The motor cables of a robot arm plug in at the back of its cast base, and this part carries the sockets. The base has a machined face 250 mm wide and 135 high, with a 190 x 80 mm opening. From the opening's middle, M5 threads lie at 0 and ±106 mm across and ±50 mm up and down.

Three things mount on it, side by side on the centre line. At −72 mm is a power socket that needs a 35 x 60 cutout and four M4 screws, 32 x 83 apart, through its 4.5 mm flange. At −22 mm is a round signal socket with a 32 mm body and four M4, 34 x 34 apart. At +50 mm is a battery cover over an 80 x 68 opening, with four M4, 60 x 81 apart, through 4 mm of cover and gasket. There's no reaching behind once it is mounted. Plugs are pulled by hand, in a dusty shop. Build 200 a year.

Nothing behind can be held with a spanner, so the plate itself has to take the M4 threads. That sets the thickness. At 5 mm an M4 thread has seven turns, and the plate stays stiff when a plug is pulled. The power socket's and the battery cover's threads lie 41.5 and 40.5 mm from the centre line, where they open against the base's metal, so their screws must end inside the plate. M4 x 8 does, and still holds the power socket by five turns. M4 x 10 would stand out 0.5 mm there and keep the plate off the base.

It is a flat plate of S235, laser-cut with all its openings in one pass. The twelve M4 threads are then tapped in a jig, and zinc protects it. At 232 x 118 mm with 8 mm corners it overlaps the opening by about 20 mm all round and stays inside the machined face.

Six 5.5 mm holes take the M5 screws, three along each long edge, so the middle can't lift. The signal socket gets a 33 mm hole, 0.5 mm clear all round. The webs between the three openings are 16 and 15.5 mm wide, which keeps the plate in one stiff piece.

The model, in CadQuery:

```python
"""Connector plate."""

import cadquery as cq

CLEAR = {3: 3.4, 4: 4.5, 5: 5.5, 6: 6.6, 8: 9, 10: 11, 12: 13.5, 16: 18}
BATTERY_BOARD_AT = (50, 0)
BATTERY_WINDOW = (80, 68, 2)
BATTERY_COVER_SCREWS = [(x, y) for x in (-30, 30) for y in (-40.5, 40.5)]
PORT_PLATE, POWER_PORT, SIGNAL_PORT = (232, 118, 5), (-72, 0), (-22, 0)
HOUSING_SCREWS = (32, 83)
HOUSING_CUT = (35, 60)


def corners(w, h):
    return [(x * w / 2, y * h / 2) for x in (-1, 1) for y in (-1, 1)]


PORT_SCREWS = [(x, y) for x in (-106, 0, 106) for y in (-50, 50)]


def plate(w, h, t, r, centre=(0, 0)):
    return (
        cq.Workplane("XY")
        .center(*centre)
        .box(w, h, t, centered=(True, True, False))
        .edges("|Z")
        .fillet(r)
    )


def shifted(points, x, y):
    return [(x + u, y + v) for u, v in points]


SOCKET_SCREWS, POWER_SOCKET_SCREWS = shifted(corners(34, 34), *SIGNAL_PORT), shifted(corners(*HOUSING_SCREWS), *POWER_PORT)
PORT_PLATE_HOLES = SOCKET_SCREWS + POWER_SOCKET_SCREWS + shifted(BATTERY_COVER_SCREWS, *BATTERY_BOARD_AT)

result = (
    plate(*PORT_PLATE, 8)
    .cut(plate(*HOUSING_CUT, PORT_PLATE[2], 2, POWER_PORT))
    .cut(plate(*BATTERY_WINDOW[:2], PORT_PLATE[2], BATTERY_WINDOW[2], BATTERY_BOARD_AT))
    .faces(">Z")
    .workplane(origin=(0, 0, 0))
    .pushPoints(PORT_SCREWS)
    .hole(CLEAR[5])
    .pushPoints([SIGNAL_PORT])
    .hole(33)
    .pushPoints(PORT_PLATE_HOLES)
    .hole(4)
)
```
